- Stands over brake and encoders at the back of a robot joint. It steadies the cable tube, carries the drive board and takes 12 W of heat from it.
- Datum: the motor carrier's rear face, on the joint's axis.
- Carrier: pilot 115.96 mm across; three M4 threads, 7.5 deep, at radius 54 and 0, 120 and 240°.
- Brake: 80 mm across, 24 high. One encoder head, 30 to 32 high, has ears to radius 58.5 at 30, 150 and 270°.
- A second head hangs below the part, its top at 42; M4 screws at radius 54 and 60, 180 and 300°.
- Tube bearing 25 x 32 x 4, at 42 to 46. A rubber cable grip, 22 mm across, sits above it.
- Board above: M4 at radius 54 and 30, 150, 210 and 330°. It sits 3 mm over the part's top. A gap pad of 38 x 32 mm, 18 to 56 from the axis toward 180°, brings its heat across.
- Cables pass outside radius 61. Leads cross the wall to join them: three from the motor, 4.5 mm thick and 6.5 apart, rise from the carrier at radius 50 round 180° and turn outward; the encoders' leave at 68 and 98°, the brake's at 285°.
- Three per arm, 450 a year.

The tube's bearing must run true to the carrier, so bearing seat and pilot are turned on one part, a cup of 6061. Three windows are then milled in its wall. They leave legs 25 mm wide at the carrier's threads, and the encoder ears and leads pass between them.

The wall runs from radius 47 to 60, clear of the brake's 40 and inside the cables' 61. Each leg keeps about 312 mm² round its screw hole. The gap pad lies between the legs at 120 and 240°, which take most of the heat. If they took it all, at 6 W a leg over 42 mm, the aluminium would warm by about 5 K from foot to top.

The top is 8 mm thick. It holds the bearing in a press seat, the 22 mm bore for the grip, and seven M4 threads for board and encoder head. M4 x 50 screws stand in the legs with sunk heads and reach 6 mm into the carrier. A lip of 2.5 mm centres the bridge on its pilot.

The model, in CadQuery:

```python
"""Arm rear bridge. Stands on three legs over brake and encoders. It carries the cable tube's bearing and the board, and leads the power stage's heat into the carrier."""

import math
import cadquery as cq

CLEAR = {3: 3.4, 4: 4.5, 5: 5.5, 6: 6.6, 8: 9, 10: 11, 12: 13.5}
SINK = {3: 6, 4: 8, 5: 9.5, 6: 11, 8: 14, 10: 18}  # counterbores
STACK_ANGLES, THIRDS, BOARD_ANGLES, READER_TURN = (30, 150, 270), (0, 120, 240), (30, 150, 210, 330), 30  # THIRDS: the brake's screws and the bridge's legs
READER_T = 2
BRIDGE_T = 8
BRIDGE_LIP = 2.5

tube_bearing, screw = (25, 32, 4), 4
stack_r, post, reader_gap = 54, 30, 10
inside, pilot, outside = 47, 58, 60
leg, leg_screw, grip = 25, 50, 22
bridge_h = post + reader_gap + READER_T
top = bridge_h + BRIDGE_T
leg_seat = leg_screw - 6


def polar(r, angle):
    return (r * math.cos(math.radians(angle)), r * math.sin(math.radians(angle)))


# The turned cup, from the carrier's rear face: pilot, skirt, the tube bearing's seat, the cable grip's bore.
seat, floor = tube_bearing[1] / 2 - 0.005, bridge_h + tube_bearing[2]
bridge_profile = [
    (pilot + 0.5, -BRIDGE_LIP),
    (pilot, 0.5 - BRIDGE_LIP),
    (pilot, 0),
    (inside, 0),
    (inside, bridge_h),
    (seat + 0.3, bridge_h),
    (seat, bridge_h + 0.3),
    (seat, floor),
    (seat - 1.4, floor),
    (seat - 1.4, floor + 0.8),
    (grip / 2, floor + 0.8),
    (grip / 2, top),
    (outside - 0.5, top),
    (outside, top - 0.5),
    (outside, -BRIDGE_LIP),
]
bridge = cq.Workplane("XZ").polyline(bridge_profile).close().revolve(360, (0, 0, 0), (0, 1, 0))

# The skirt is cut away between the legs.
base = cq.Workplane("XY", origin=(0, 0, -BRIDGE_LIP))
legs = base.polarArray(outside, 0, 360, len(THIRDS)).rect(outside, leg).extrude(BRIDGE_LIP + bridge_h)
gaps = base.circle(outside + 1).extrude(BRIDGE_LIP + bridge_h, combine=False).cut(legs)
bridge = bridge.cut(gaps)

bridge = (
    bridge.faces(">Z")
    .workplane(origin=(0, 0, top))
    .pushPoints([polar(stack_r, a) for a in THIRDS])
    .cboreHole(CLEAR[screw], SINK[screw], top - leg_seat, depth=top)
)

# For the board from above, and the output encoder's read head from below.
bridge_threads = [polar(stack_r, a) for a in (*BOARD_ANGLES, *(a + READER_TURN for a in STACK_ANGLES))]
bridge = (
    bridge.faces(">Z")
    .workplane(origin=(0, 0, top))
    .pushPoints(bridge_threads)
    .hole(screw, BRIDGE_T)
)

result = bridge
```
